On each side of a toy-sized tracked robot, one free-running pulley needs a fixed axle standing out from a frame bar. The bar is 8 mm thick with a 4.2 mm hole, and an M4 nut 3.2 mm high sits on its inner face. Measured outward from the bar's outer face, a loose ring with a 4.2 mm bore must start at 4 mm and is 2 mm thick. The pulley follows with its two ball bearings of 4 mm bore, 10.2 mm long over their flanges, then a collar 4.2 mm long with a 4.05 mm bore and a set screw. At 11.1 mm the track pulls 16 N level and a hand press 45 N up. The axle may reach 26 mm outward and 20 mm inside the bar. Beginners fit it indoors from the outer side with a screwdriver, and push the bearings on by hand. The yearly need is 40,000.

A stepped pin with a thread at one end is a cold-headed shape, and at 40,000 a year heading wastes far less steel than turning. I use C10C, roll the M4 thread and nickel-plate the piece.

A shoulder 6 mm in diameter and 4 mm long seats on the bar and sets the ring's position. The thread end is 15 mm long, so it passes bar and nut with 3.8 mm to spare. The outer seat is 20 mm long against a stack of 16.4 mm, and it is ground to 3.98 mm so the bearings slide on by hand. A slot 0.8 mm wide and 1.5 mm deep in the outer end takes the screwdriver while the nut is tightened.

The thread root is the weakest section. It starts 12.1 mm from the loads, which together make 48 N: 48 × 12.1 = 581 N mm, or about 190 MPa on a 3.14 mm core. Soft C10C yields near that, so the press needs testing.

CAD program (CadQuery, mm):

```python
"""Idler shaft."""

import cadquery as cq

M4 = 4
AXLE_D = 4
EDGE = 0.3
IDLER_THREAD, IDLER_SHOULDER, IDLER_SEAT, IDLER_SLOT = 15, (6, 4), 20, (0.8, 1.5)
IDLER_D = 3.98  # a slip fit in the bearings


def idler_outline(thread=M4, seat=IDLER_D):
    """(radius, z) from the threaded tip to the slotted end; the shoulder bears on z = 0."""
    shoulder, rise = IDLER_SHOULDER[0] / 2, IDLER_SHOULDER[1]
    end = rise + IDLER_SEAT
    return [(thread / 2 - 0.4, -IDLER_THREAD), (thread / 2, 0.4 - IDLER_THREAD), (thread / 2, 0), (shoulder - EDGE, 0), (shoulder, EDGE),
            (shoulder, rise - EDGE),
            (shoulder - EDGE, rise), (seat / 2, rise), (seat / 2, end - EDGE), (seat / 2 - EDGE, end)]


end = IDLER_SHOULDER[1] + IDLER_SEAT
shaft = (
    cq.Workplane("XZ")
    .polyline([(0, -IDLER_THREAD), *idler_outline(), (0, end)])
    .close()
    .revolve(360, (0, 0), (0, 1))
)
slot = cq.Workplane("XY", origin=(0, 0, end)).box(2 * AXLE_D, *IDLER_SLOT, centered=(True, True, False))
shaft = shaft.cut(slot.translate((0, 0, -IDLER_SLOT[1])))

result = shaft
```
